- Upright that carries one side of a shelf above a magazine deck. Two to a shelf and two shelves a machine: 1,200 a year.
- Datum: top of the 20 mm chassis plate below, the deck's front edge, and the deck's centre line.
- Chassis: M6 screws come up through it 329 and 449 behind the front edge.
- Shelf: underside at height 374, from 6 in front of the deck's front edge to 556 behind it. Its front is bent down ahead of the cheeks, and the bend ends at 0. Screws come down through it: M4 at 44, and M5 at 239 and 499, which also hold guide bars.
- Sideways room: from 130.5 (deck) to 145 (cabinet wall) off the centre line.
- Magazines on the deck reach height 224. Hands set them down from the front, so the first 300 mm must stay open, with at least 80 above the magazines.
- Load: a picker can press 250 N on the shelf's middle, 249 behind the front edge, shared by two cheeks. Full magazines weigh 2 kg each.

The front must stay open for hands, so the shelf cannot stand on legs at its corners. Each cheek has one leg, 170 mm wide, that starts 304 mm behind the front edge. An arm reaches forward from it under the shelf.

The arm is 57 mm deep and leaves 93 mm above the magazines. Under the picker it is hardly stressed: 125 x 55 / (10 x 57² / 6) = 1.3 MPa. The rear arm is only 88 mm long, so its underside slopes up to a depth of 27 mm.

The thickness comes from the screws and the room. All screws enter the plate's edges, the largest being M6, and 10 mm leaves 2 mm of metal on each side of it. The gap between deck and wall is 14.5 mm.

Edge threads rule out thin sheet, so I mill the outline from 10 mm 6061 plate. The inner corners have a 10 mm radius, which a 16 mm cutter can follow. The edges are then drilled and tapped.

The part in CadQuery (millimetres):

```python
"""Shelf cheek.

The deck's front edge is y = 156 and the top of the chassis plate is z = 712.
x = 0 is the middle of the cheek's thickness, 139 off the deck's centre line.
"""

import math
import cadquery as cq

PITCH = {2: 0.4, 3: 0.5, 4: 0.7, 5: 0.8, 6: 1, 8: 1.25, 10: 1.5, 12: 1.75}


def pair(apart, middle=0):
    return (middle - apart / 2, middle + apart / 2)


FRAME_WAIST = 692
CHASSIS_T = 20
CHASSIS_TOP = FRAME_WAIST + CHASSIS_T
SLATS_Y = (156, 718)
SHELF_Z = 1089
SHELF_T = 3
SHELF_CHEEK_T = 10
CHEEK_LEG = (460, 630)
FENCE_Y, FENCE = (340, 710), (20, 14)


def tap_depth(size, length, grip):
    """Depth of a tapped hole, two pitches past the tip of its screw."""
    return math.ceil(length - grip + 2 * PITCH[size])


def make_shelf_cheek():
    top, under = SHELF_Z - SHELF_T, SHELF_Z - 60
    cheek = (
        cq.Workplane("YZ")
        .polyline([
            (CHEEK_LEG[0], CHASSIS_TOP),
            (CHEEK_LEG[1], CHASSIS_TOP),
            (CHEEK_LEG[1], under),
            (SLATS_Y[1], under + 30),
            (SLATS_Y[1], top),
            (SLATS_Y[0], top),
            (SLATS_Y[0], under),
            (CHEEK_LEG[0], under),
        ])
        .close()
        .extrude(SHELF_CHEEK_T / 2, both=True)
    )
    # Inner corners between the leg and the arms
    cheek = cheek.edges(
        cq.selectors.NearestToPointSelector((0, CHEEK_LEG[0], under))
        + cq.selectors.NearestToPointSelector((0, CHEEK_LEG[1], under))
    ).fillet(10)

    # Tapped holes for the chassis screws, up into the leg
    cheek = (
        cheek.copyWorkplane(cq.Workplane("XY", origin=(0, 0, CHASSIS_TOP)))
        .pushPoints([(0, y) for y in pair(120, sum(CHEEK_LEG) / 2)])
        .circle(6 / 2)
        .cutBlind(tap_depth(6, 30, CHASSIS_T))
    )

    # Tapped holes for the shelf and fence screws, down from the top
    upper = cq.Workplane("XY", origin=(0, 0, top))
    cheek = (
        cheek.copyWorkplane(upper)
        .pushPoints([(0, 200)])
        .circle(4 / 2)
        .cutBlind(-tap_depth(4, 10, SHELF_T))
    )
    cheek = (
        cheek.copyWorkplane(upper)
        .pushPoints([(0, y) for y in pair(260, sum(FENCE_Y) / 2)])
        .circle(5 / 2)
        .cutBlind(-tap_depth(5, 30, FENCE[1] + SHELF_T))
    )
    return cheek


result = make_shelf_cheek()
```
